The moving body of a linear motor stage joins guides, motor and load, and reaches round a fixed cover.

Datum: x across, y along travel, both from the middle; z up from the guide blocks' tops.
- Four blocks, 34 mm wide, centred at x = ±48, y = ±36.5; M4 threads on 26 × 26 mm.
- Motor core 45 × 122 mm, its back at z = 9.1; eight M4 threads at x = ±14, y = ±10.5 and ±53, starting 2 mm below its back. Resin round it, 61 mm wide, reaches z = 1.6. Magnets pull it down with 1,900 N; it may sink 0.05 mm. It sheds 45 W here.
- Load plate at z = 42: M5 screws at x = ±78.75, y = 0 and ±48; 30 kg.
- Fixed cover: x = ±66.5, underside z = 27.5 at its edges, 30 between, sagging up to 7.
- Base walls: x = ±66 to ±70, tops at z = −4.
- Buffers, 20 mm in diameter, strike both ends at x = ±35, z = 9.5, with 5.6 kN.
- Motor leads leave at the −x side.
- 400 a year.

The section is the same along the whole length, so I extrude it in 6063-T6, saw it to 135 mm and mill the seats. Aluminium also spreads the motor's heat.

A 14.5 mm deck spans the base, and 12.5 mm wings rise outside the cover to z = 42, 6 mm clear of its edges. A 92 mm wide spine thickens the middle to 20 mm. It backs nearly the whole face of each buffer and stiffens the deck. Above the motor recess 10.9 mm remains. As a beam on 96 mm, it sinks 1,900 × 96³ / (48 × 70,000 × 14,600) = 0.034 mm.

The recess is 47 mm wide, so the core's back seats on metal, with a wider step 1 mm above the resin. A rib, 2.5 mm deep, locates one row of blocks and passes 1.5 mm over the base wall. Screw heads sink into 8 mm counterbores. A groove and an 11 mm bore lead the motor's wires out. Threads for small fittings are drilled in a jig.

CAD program (build123d, mm):

```python
"""Carriage."""

from build123d import *

WIDTH = 140
CORE_DRILL = {3: 2.5, 4: 3.3, 5: 4.2, 6: 5.0, 8: 6.8}
PITCH = {3: 0.5, 4: 0.7, 5: 0.8, 6: 1.0, 8: 1.25}
CLEAR = {3: 3.4, 4: 4.5, 5: 5.5, 6: 6.6, 8: 9}
RUN_OUT = 3  # pitches of core hole beyond a blind thread
FLOOR = 9
SEAT_Z = 25
RAIL_X = 48
BLOCK_W = 34
BLOCK_H = 28
BLOCK_Y = 36.5
BLOCK_PATTERN = [(x, y) for x in (-13, 13) for y in (-13, 13)]
BLOCKS = [(x, y) for x in (-RAIL_X, RAIL_X) for y in (-BLOCK_Y, BLOCK_Y)]
BLOCK_HOLES = [(x + u, y + v) for x, y in BLOCKS for u, v in BLOCK_PATTERN]
DECK_Z = SEAT_Z + BLOCK_H
POLE = 18
TRACK_T = 6
MAGNET_L = 45
MAGNET_T = 6
FOIL = 0.3
MAGNET_Z = FLOOR + TRACK_T
TEETH = 6
TOOTH_H = 28
YOKE = 12
AIR_GAP = 0.8
SPREAD = 0.5
TOOTH_PITCH, CORE_W, CORE_H = 7 * POLE / TEETH, MAGNET_L, TOOTH_H + YOKE
TOOTH_YS = [phase * (2 * TOOTH_PITCH + SPREAD) + s * TOOTH_PITCH / 2 for phase in (-1, 0, 1) for s in (-1, 1)]
KEY_XS, KEY_YS = (-14, 14), [TOOTH_YS[i] for i in (0, 2, 3, 5)]
CORE_HOLES = [(x, y) for x in KEY_XS for y in KEY_YS]
POT_W = 61
POT_H = 32.5
CORE_Z = MAGNET_Z + MAGNET_T + FOIL + AIR_GAP - DECK_Z
CARRIAGE_L, CARRIAGE_W, DECK_T, WING_T, WING_H = 135, 170, 14.5, 12.5, 42
SIDE, END, WING_X = CARRIAGE_W / 2, CARRIAGE_L / 2, (CARRIAGE_W - WING_T) / 2
SPINE_W, SPINE_T = 92, 20  # the deck is thicker over the forcer and where the buffers strike
RECESS_W, RECESS = CORE_W + 2, CORE_Z + CORE_H  # masked from the anodising, so that it earths and cools the core
STEP_W, STEP_H = POT_W + 1, CORE_Z + POT_H + 1  # clears the resin
RIB_X, RIB_W, RIB_H = RAIL_X + BLOCK_W / 2, 4, 2.5  # datum for one row of blocks
SINK_D, BLOCK_GRIP, CORE_GRIP = 8, 10, 5.4  # counterbores, and the metal left under the heads
DUCT, DUCT_DEEP, DUCT_L, BORE_D, BORE_Z = 12, 13, 30, 11, 7.5  # the motor's leads leave by a groove, then a bore
DUCT_X, BORE_L = -(CORE_W + DUCT + DUCT_L) / 2, SIDE - (CORE_W + DUCT) / 2 - DUCT_L
LOAD_HOLES = [(x, y) for x in (-WING_X, WING_X) for y in (-48, 0, 48)]
DOWEL_HOLES = [(WING_X, -63), (-WING_X, -63), (-WING_X, 31), (-WING_X, 63)]
LOAD_TAP, DOWEL_D, DOWEL_DEEP = 12, 3, 6
CHAIN_Y, CHAIN_Z = 20, 17.5  # two M4 for the machine's cable chain
EARTH_AT = (-SIDE, 22, 15.5)  # M4 inside the terminal box, masked from the anodising
FLAG_Y = 19
FLAG_Z = 10
FLAG_PIN_Z = 13.5
CLIP_HOLES = [(66.5, 11), (78.5, 11)]
SOCKET_SCREWS = [(-WING_X, 5), (-WING_X, 17)]
BOX_L = 100
BOX_Z = 10.5
BOX_Y = END - BOX_L / 2  # the inlet stands beyond the wing's end, where fingers reach round its plug
EAR_HOLES = [(17.5, -40), (17.5, 22)]
BOX_TAPS = [(-SIDE, BOX_Y + y, BOX_Z + x) for x, y in EAR_HOLES]
SCALE_T = 1.5
SCALE_SINK = 1
READ_GAP = 0.5
HEAD_W = 17
ANGLE_ZS = (4, 12.5)
SCALE_X = SCALE_SINK - WIDTH / 2
HEAD_X = SCALE_X - SCALE_T - READ_GAP - HEAD_W / 2
STAY_X = -80.7
STAY_Y = 11
UP, DOWN, RIGHT, LEFT, FRONT, BACK = (0, 0, 0), (180, 0, 0), (0, 90, 0), (0, -90, 0), (90, 0, 0), (-90, 0, 0)
TOP = (Align.CENTER, Align.CENTER, Align.MAX)
CARRIAGE_TAPS = [
    (RIGHT, 4, 8, [(SIDE, s * y, z) for s in (-1, 1) for y, z in ((CHAIN_Y, CHAIN_Z), (58.5, 6))]),
    (RIGHT, 3, 7, [(SIDE, y, z) for y, z in ((-62.5, 17), (-45, 17), (63, 20), (63, 25))]),
    (RIGHT, 3, 7, [(SIDE, -FLAG_Y, FLAG_Z), (SIDE, 0, FLAG_PIN_Z), (SIDE, FLAG_Y, FLAG_Z)]),
    (FRONT, 4, 8, [(x, -END, 5) for x in (-50, 50)]),
    (FRONT, 3, 7, [(s * x, -END, z) for s in (-1, 1) for x, z in (CLIP_HOLES[0], (80, 24))]),
    (BACK, 3, 7, [(x, END, z) for x, z in CLIP_HOLES]),
    (BACK, 4, 9, [(x, END, z) for x, z in SOCKET_SCREWS]),
    (BACK, 5, 15, [(0, END, DECK_T)]),  # for the shipping screw
    (LEFT, 4, 8, [(-SIDE, y, 28) for y in (-56, 56)]),  # for a cable chain on this side
    (LEFT, 4, 8, [*BOX_TAPS, EARTH_AT]),
    (FRONT, 3, 8, [(HEAD_X, -END, z) for z in ANGLE_ZS]),
    (DOWN, 4, 9, [(STAY_X, STAY_Y, 0)]),
]


def drill(places, way, d, depth):
    with Locations(*[Location(p, way) for p in places]):
        Cylinder(d / 2, depth, align=TOP, mode=Mode.SUBTRACT)


def tap(places, way, size, depth):
    drill(places, way, size, depth)
    drill(places, way, CORE_DRILL[size], depth + RUN_OUT * PITCH[size])


def at_height(points, z):
    return [(x, y, z) for x, y in points]


def carriage_outline(stock=0):
    """The carriage's section, with stock on the faces that are milled."""
    recess = [(w / 2 - stock, z - stock) for w, z in ((RECESS_W, RECESS), (RECESS_W, STEP_H), (STEP_W, STEP_H), (STEP_W, 0))]
    rib = [(RIB_X - stock, -stock), (RIB_X - stock, -RIB_H), (RIB_X + RIB_W, -RIB_H), (RIB_X + RIB_W, 0), (SIDE, 0)]
    wing = [(SIDE, WING_H + stock), (SIDE - WING_T, WING_H + stock), (SIDE - WING_T, DECK_T)]
    top = wing + [(SPINE_W / 2, DECK_T), (SPINE_W / 2, SPINE_T)]
    return recess + rib + top + [(-x, z) for x, z in reversed(recess + [(SIDE, -stock)] + top)]


with BuildPart() as carriage:
    with BuildSketch(Plane.XZ):
        Polygon(*carriage_outline(), align=None)
    extrude(amount=END, both=True)
    with BuildSketch():
        with Locations((DUCT_X, 0)):
            SlotCenterToCenter(DUCT_L, DUCT)
    extrude(amount=DUCT_DEEP, mode=Mode.SUBTRACT)
    drill([(-SIDE, 0, BORE_Z)], LEFT, BORE_D, BORE_L)
    for holes, seat in ((BLOCK_HOLES, BLOCK_GRIP), (CORE_HOLES, RECESS + CORE_GRIP)):
        with Locations(*at_height(holes, SPINE_T)):
            CounterBoreHole(CLEAR[4] / 2, SINK_D / 2, SPINE_T - seat, SPINE_T)
    tap(at_height(LOAD_HOLES, WING_H), UP, 5, LOAD_TAP)
    drill(at_height(DOWEL_HOLES, WING_H), UP, DOWEL_D, DOWEL_DEEP)
    for way, size, depth, places in CARRIAGE_TAPS:
        tap(places, way, size, depth)

result = carriage.part
```
